A robot arm bolts down on top of a steel tube column, 242 outside with a 6 mm wall. Please design the plate between them. The datum is the column's axis, and the arm's seat is 1280 above the floor.

The arm's foot is a ring, 245 outside and 176 inside. It has six M10 screws on a 210 circle, the first at 30°, that reach 16 below the seat. On the same circle, at 0° and 180°, two 8 mm pins stand half in the foot and 8 mm deep in your part. Inside the ring, 50 from the axis at 90°, an electrical socket screws in from above. Its thread is M25 × 1.5 and 18 long, and its cable hangs down inside the column.

A hard stop gives 1100 Nm of bending or twist. The seat must be flat within 0.05, or it strains the arm's foot. 100 are needed each year.

Welding a plate onto a tube pulls it out of flat, so the order of work matters more than the shape. The disc is laser-cut from 20 mm S235 and welded on. Only then is the hole pattern drilled, reamed and tapped in one jig, and the seat milled down to 19, flat within 0.05. The seat stays uncoated.

The diameter of 260 gives a ledge of 9 mm outside the tube for the weld, and covers the foot's 245. The six M10 threads go through, and the screws fill 16 of the 19 mm. Their holes open 5 mm inside the tube's bore. With 1100 Nm of bending the worst screw carries 2 × 1100 / (6 × 0.105) = 3.5 kN.

The pin holes are blind and reamed. The socket has its own M25 × 1.5 thread through the plate, so it needs no nut inside the column, where no hand reaches.

CAD program (build123d, mm):

```python
"""Cap plate."""

import math
from functools import cache
from typing import NamedTuple
from build123d import *

CORE = {3: 2.5, 4: 3.3, 5: 4.2, 6: 5, 8: 6.8, 10: 8.5, 12: 10.2, 16: 14}
FOOT_RING = 105
FOOT_PIN = 8
CAP_D = 260
CAP_T = 19
BASE_THREAD = (25, 18)
BASE_SOCKET_Y = 50


class Holes(NamedTuple):
    """A pattern of holes on a plane whose z points out of the work."""
    on: Plane
    spots: list
    d: float
    depth: float
    tap: float = 0  # depth of the thread; d is then its size
    sink: tuple = (0, 0)  # counterbore: diameter, depth
    ream: bool = False
    through: bool = False
    pitch: float = 0  # fine threads only
    slot: float = 0  # drawn out by this much, along the line to the plane's origin

    @property
    def core(self):
        return self.d - self.pitch if self.pitch else CORE[self.d] if self.tap else self.d


def level(z, way=1):
    return Plane((0, 0, z), x_dir=(1, 0, 0), z_dir=(0, 0, way))


def polar(r, angle):
    return r * math.cos(math.radians(angle)), r * math.sin(math.radians(angle))


def circle(r, count, start=None):
    """Even places on a circle, half a pitch off the x axis unless start is given."""
    return [polar(r, (180 / count if start is None else start) + k * 360 / count) for k in range(count)]


def tapped_through(on, spots, d, depth, pitch=0):
    return Holes(on, spots, d, depth, tap=depth, through=True, pitch=pitch)


def dowel_hole(on, spots, d, depth):
    return Holes(on, spots, d, depth + 1.5, ream=True)


def slot_outline(h, spot):
    with BuildSketch(h.on) as slot:
        with Locations(spot):
            SlotOverall(h.d + h.slot, h.d, rotation=math.degrees(math.atan2(spot[1], spot[0])))
    return slot.sketch


def outline(points, plane=Plane.XZ):
    """A face through points. A third number breaks that corner: a chamfer, or if negative a radius."""
    with BuildSketch() as sketch:
        Polygon(*[p[:2] for p in points], align=None)
        for x, y, size in (p for p in points if len(p) == 3):
            corner = sketch.vertices().sort_by_distance((x, y, 0))[0]
            chamfer(corner, size) if size > 0 else fillet(corner, -size)
    return plane * sketch.face()


@cache
def hole_shape(d, core, depth, tap, sink, through):
    r, mouth = d / 2, max(sink[0], d) / 2
    points = [(0, 0), (mouth, 0)] + [(mouth, -sink[1]), (r, -sink[1])] * bool(sink[0])
    if tap and not through:
        points += [(r, -tap), (core / 2, -tap)]
    points += [(r, -depth), (0, -depth)] if through else [(core / 2, -depth), (0, -depth - core / 2 * math.tan(math.radians(20)))]
    return Solid.revolve(outline(points), 360, Axis.Z)


def drill(*patterns):
    """Cuts patterns of holes in the part that is being built."""
    for h in patterns:
        if h.slot:
            for spot in h.spots:
                extrude(slot_outline(h, spot), h.depth, dir=-h.on.z_dir, mode=Mode.SUBTRACT)
            continue
        with Locations([h.on.location * Pos(*spot) for spot in h.spots]):
            add(hole_shape(h.d, h.core, h.depth, h.tap, h.sink, h.through), mode=Mode.SUBTRACT)


HANGING = (Align.CENTER, Align.CENTER, Align.MAX)


def cap_holes():
    return dict(bolts=tapped_through(level(0), circle(FOOT_RING, 6), 10, CAP_T), pins=dowel_hole(level(0), circle(FOOT_RING, 2, 0), FOOT_PIN, FOOT_PIN),
                socket=tapped_through(level(0), [(0, BASE_SOCKET_Y)], BASE_THREAD[0], CAP_T, 1.5))


@cache
def make_cap_plate():
    with BuildPart() as cap:
        Cylinder(CAP_D / 2, CAP_T, align=HANGING)
        drill(*cap_holes().values())
    return cap.part


result = make_cap_plate()
```
